This piece presses garlic onto a perforated floor. It swings on a hinge in the nose of the chamber.

Datum: hinge axis; x rearward, z up, press shut.

- 4.9 mm pins at the datum and at x = 5.6, z = 22.3.
- Two links, outside 21 mm, pull the upper pin with 1,400 N in all, rearward and 33° upward.
- Chamber 21 mm wide. Floor surface at z = −4 in front, about −4.4 at x = 17 and −3.7 at the rear. From x = 15 forward the floor narrows; in front of x = 6 it is 16 mm wide, with free room on both sides for eyes that reach below its surface.
- Rear wall: 42.5 mm radius about the hinge, with a 2.6 mm corner at the floor.
- A hinge tube, 8 mm across and 16 mm long, turns on the lower pin between its supports; its weld lies behind and below.
- Rivet ends at x = 15.5, z = 6.5, 10.8 mm off the mid-plane, must be passed.
- At 129° open, a 4.9 mm cross pin stops against it, at x = 17.4, z = 3.2 in the piece's own axes.
- Food contact, dishwasher; 100,000 a year.

A broad shoe with two upright arms, one on each side of the hinge tube, cannot be folded simply from sheet. I have it investment cast in stainless steel 304.

The shoe is 20.6 mm wide, ground on both flanks to leave 0.2 mm a side. Its underside copies the floor, so it shuts flat. Its toe stops 0.3 mm from the rear wall. It is about 3 mm thick at the toe and 4.3 mm where the arms' roots end.

The arms stand 16.4 mm apart and are 2.1 mm thick at the hinge. Behind the hinge tube they thicken inward at 12°. About 17 mm below the upper pin, each takes 586 N × 17 mm on a section 15.6 mm deep: about 120 MPa.

The arms run into the shoe with a 10 mm radius. That curve is also where the cross pin lands when open. A hollow heel follows the hinge tube at 0.2 mm. The eyes are drilled to 5 mm, with 2.5 mm of metal round them.

CAD program (FreeCAD, mm):

```python
"""Plunger."""

import math

import FreeCAD as App
import Part
from FreeCAD import Vector


def sind(angle):
    return math.sin(math.radians(angle))


def cosd(angle):
    return math.cos(math.radians(angle))


def tand(angle):
    return math.tan(math.radians(angle))


def slope(vector):
    return math.degrees(math.atan2(vector.y, vector.x))


def turned(corner, angle):
    x, z, *radius = corner
    return (x * cosd(angle) - z * sind(angle), x * sind(angle) + z * cosd(angle), *radius)


SEAL_GAP = 0.2
TOE_GAP = 0.3
PIN_D = 5
PIN_LEVEL = (9, 28)
HINGE_LEVEL = (-15.5, -6.5)
CHAMBER_W = 21
SIEVE_T, KNUCKLE_D = 1.8, 8  # it bears the full grip with its holes blocked by skin
TONGUE_W = 16
TONGUE_END = -1.2
CHAMBER_R = 42.5
WALL_R = CHAMBER_R + SIEVE_T / 2
FALL, RISE, ARCH_X, FLOOR_R, CORNER_R = 2, 2, 17.5, 400, 3.5
FLOOR = [turned((along, -(KNUCKLE_D + SIEVE_T) / 2, r), -FALL) for along, r in ((TONGUE_END, 0), (ARCH_X, FLOOR_R))]
FLOOR += [(WALL_R, FLOOR[1][1] + (WALL_R - FLOOR[1][0]) * tand(RISE), 0)]
FLOOR_TOP = [(x, z + SIEVE_T / 2, r) for x, z, r in FLOOR]
ARM_L, LINK_L, EYE_R = 23, 22.5, 5
PIN_SHUT = Vector(*PIN_LEVEL) - Vector(*HINGE_LEVEL)
ARM_SHUT = slope(PIN_SHUT) + math.degrees(
    math.acos((PIN_SHUT.Length ** 2 + ARM_L ** 2 - LINK_L ** 2) / (2 * PIN_SHUT.Length * ARM_L)))
EYE = turned((ARM_L, 0), ARM_SHUT)
SHOE_W, TOE_X = CHAMBER_W - 2 * SEAL_GAP, CHAMBER_R - TOE_GAP
ARM_GAP, HEEL_R = TONGUE_W + 2 * SEAL_GAP, KNUCKLE_D / 2 + SEAL_GAP
BEAD_X = 3.5  # the heel leaves room for the knuckle's weld
ARM_BACK_X, ROOT_R = EYE[0] + EYE_R, 10  # the roots pass the pivot rivets, and the plunger pin lands in them: the open stop
ARM_DRAFT, CAST_R = 12, 0.8  # behind the knuckle the arms thicken inward
PLUNGER = [*FLOOR_TOP[:2], (TOE_X, FLOOR_TOP[2][1], CORNER_R - SIEVE_T / 2), (TOE_X, -0.7, 0.3), (24, 0, 60),  # shoe
           (ARM_BACK_X, 0, ROOT_R), (ARM_BACK_X, EYE[1], 0), *(turned((along, EYE_R, 0), ARM_SHUT) for along in (ARM_L, 0))]  # arms


def outline(y, corners):
    """Closed outline through (x, z, radius) corners; the first corner is sharp."""
    points = [Vector(x, y, z) for x, z, radius in corners]
    radii = [radius for x, z, radius in corners]
    edges = []
    last = points[0]
    for before, corner, after, radius in zip(points, points[1:], points[2:] + points[:1], radii[1:]):
        if not radius:
            edges.append(Part.LineSegment(last, corner).toShape())
            last = corner
            continue
        back = (before - corner).normalize()
        ahead = (after - corner).normalize()
        half = back.getAngle(ahead) / 2
        reach = radius / math.tan(half)
        start, end = corner + back * reach, corner + ahead * reach
        middle = corner + (back + ahead).normalize() * (radius / math.sin(half) - radius)
        edges.append(Part.LineSegment(last, start).toShape())
        edges.append(Part.Arc(start, middle, end).toShape())
        last = end
    edges.append(Part.LineSegment(last, points[0]).toShape())
    return Part.Wire(edges)


def between_arms():
    """The room above the shoe and in front of its heel, which follows the knuckle."""
    side = [(-ARM_L, ARM_GAP / 2), (EYE_R, ARM_GAP / 2), (ARM_L, ARM_GAP / 2 - (ARM_L - EYE_R) * tand(ARM_DRAFT))]
    points = [Vector(x, -y, 0) for x, y in side] + [Vector(x, y, 0) for x, y in side[::-1]]
    room = Part.Face(Part.makePolygon(points + points[:1])).extrude(Vector(0, 0, 2 * ARM_L))
    floor_sides = [e for e in room.Edges if e.BoundBox.ZMax < 0.01 and e.BoundBox.XLength > 0.01]
    room = room.makeFillet(CAST_R, floor_sides)
    heel = [
        Part.makeCylinder(HEEL_R, ARM_GAP, Vector(0, -ARM_GAP / 2, 0), Vector(0, 1, 0)),
        Part.makeBox(ARM_L, ARM_GAP, ARM_L, Vector(BEAD_X - ARM_L, -ARM_GAP / 2, -ARM_L / 2)),
    ]
    return room.fuse(heel)


def at_eyes(radius):
    """Cylinders across the shoe's width at both eyes."""
    across = Part.makeCylinder(radius, SHOE_W).rotated(Vector(0, 0, 0), Vector(1, 0, 0), 90)
    return [across.translated(Vector(x, SHOE_W / 2, z)) for x, z in ((0, 0), EYE)]


def plunger_body():
    """Shoe and arms, before the eyes are drilled."""
    body = Part.Face(outline(SHOE_W / 2, PLUNGER)).extrude(Vector(0, -SHOE_W, 0))
    return body.fuse(at_eyes(EYE_R)).cut(between_arms())


result = plunger_body().cut(at_eyes(PIN_D / 2)).removeSplitter()
Part.show(result)
```
